At each end of a mill's beam, pleated bellows fold up into a sheet metal box. Their pleats must not catch on the box's front edge as they go in. Design the piece that guides them; there are two per machine, 400 a year.

Datum: x outward from the beam's end, y from mid-height, z back from the inner face of the box's front sheet. That sheet is 1.5 thick, begins at x 7, and has 4.5 holes at x 12, y ±68, for M4 screws put in from outside. The box is 155 high inside. A fixed ledge ends at x −0.5. The pleats slide past at z 5. They are coated fabric, so nothing sharp may face them.

The guide has to start ahead of the box and rise gently, within 5 mm. I saw it from 20 × 4 mm steel flat, 154 mm long, so that it drops into the 155 mm box with a little play.

It lies against the front sheet and sticks out 7 mm towards the beam, half a millimetre short of the ledge. From a 1 mm edge a 20° bevel climbs to the full 4 mm over about 8 mm, so a pleat that bulges forward is pushed back before it reaches the box. The full thickness leaves 1 mm to the pleats.

Two M4 threads go through the bar. With 1.5 mm of sheet, a 5 mm screw ends inside the bar and can't touch the fabric. The bevel is ground. That leaves sharp edges towards the pleats, and tapping leaves sharp mouths on the two threads. Powder coat thins out over a sharp edge and won't blunt it. So before coating, every edge is rounded to about 0.5 mm, except around the face that lies on the sheet, and both threads are countersunk on the pleats' side to 4.5 mm across.

The part in build123d (millimetres):

```python
"""Edge bar."""

import math
from collections import namedtuple
from build123d import *

DOWN = (0, 0, -1)
CUT = Mode.SUBTRACT
PITCH = {3: 0.5, 4: 0.7, 5: 0.8, 6: 1, 8: 1.25, 10: 1.5}  # ISO metric coarse
CLEAR = {3: 3.4, 4: 4.5, 5: 5.5, 6: 6.6, 8: 9, 10: 11}
SEAT = {4: 8, 5: 9.5, 6: 11, 8: 14, 10: 18}  # counterbores for ISO 4762 heads
SHEET = 1.5
BEAM_L = 622
BEAM_H = 158
BOX_SCREW_X, BOX_SCREW_Z = 323, 68
EDGE_BAR_W, EDGE_BAR_T, EDGE_BAR_LIP, EDGE_BAR_BEVEL = 20, 4, 1, 20  # the bevel behind it leads the pleats into the box
EDGE_BAR_R, EDGE_BAR_SINK = 0.5, 4.5  # rounded edges and countersunk threads, so that nothing sharp faces the pleats


def across(size):
    return (-size / 2, size / 2)


def grid(xs, ys, zs):
    """Every point with one of these x, y and z; each is a number or a list."""
    xs, ys, zs = ([v] if isinstance(v, (int, float)) else v for v in (xs, ys, zs))
    return [(x, y, z) for x in xs for y in ys for z in zs]


Taps = namedtuple("Taps", "points way m depth through pitch", defaults=(False, None))
Bolts = namedtuple("Bolts", "points way m depth sink seat", defaults=(0, None))  # clearance holes, counterbored by "sink"
EDGE_BAR_TAPS = Taps(grid(BOX_SCREW_X - BEAM_L / 2, across(2 * BOX_SCREW_Z), 0), DOWN, 4, EDGE_BAR_T, True)


def facing(points, way):
    return [Location(Plane(origin=p, z_dir=way)) for p in points]


def rounds(points, way, d, depth, mode=CUT):
    """Cylinders that go in from the points, against way."""
    with Locations(*facing(points, way)):
        Cylinder(d / 2, depth, align=(Align.CENTER, Align.CENTER, Align.MAX), mode=mode)


def drilled(*sets):
    """Cuts sets of tapped, clearance and plain holes. A blind tap's core goes 2.5 pitches deeper."""
    for holes in sets:
        if isinstance(holes, Taps):
            pitch = holes.pitch or PITCH[holes.m]
            rounds(holes.points, holes.way, holes.m, holes.depth + 2 * holes.through)
            if not holes.through:
                rounds(holes.points, holes.way, holes.m - pitch, holes.depth + 2.5 * pitch)
        elif isinstance(holes, Bolts):
            rounds(holes.points, holes.way, CLEAR[holes.m], holes.depth)
            if holes.sink:
                rounds(holes.points, holes.way, holes.seat or SEAT[holes.m], holes.sink)
        else:
            rounds(*holes)


def outline(corners, radii=None, plane=Plane.XY):
    """A polygon, with the corners of the numbers in radii rounded."""
    with BuildSketch(plane) as sketch:
        turning = sum(a[0] * b[1] - a[1] * b[0] for a, b in zip(corners, [*corners[1:], corners[0]]))
        Polygon(*(corners if turning > 0 else corners[::-1]), align=None)
        for k, radius in (radii or {}).items():
            fillet(sketch.vertices().sort_by_distance((*corners[k], 0))[0], radius)
    return sketch.sketch


EDGE_BAR_L = BEAM_H - 2 * SHEET - 1

bevel = (EDGE_BAR_T - EDGE_BAR_LIP) / math.tan(math.radians(EDGE_BAR_BEVEL))
section = [(0, 0), (EDGE_BAR_W, 0), (EDGE_BAR_W, EDGE_BAR_T), (bevel, EDGE_BAR_T), (0, EDGE_BAR_LIP)]
with BuildPart() as bar:
    extrude(outline(section, plane=Plane.XZ), amount=EDGE_BAR_L / 2, both=True)
    fillet([e for e in bar.edges() if e.center().Z > 0.1], EDGE_BAR_R)  # all but those around the face on the sheet
    drilled(EDGE_BAR_TAPS)
    with Locations(*[(x, y, EDGE_BAR_T) for x, y, _ in EDGE_BAR_TAPS.points]):  # countersinks of 90 degrees
        Cone(EDGE_BAR_SINK / 2 - 1, EDGE_BAR_SINK / 2, 1, align=(Align.CENTER, Align.CENTER, Align.MAX), mode=CUT)

result = bar.part
```
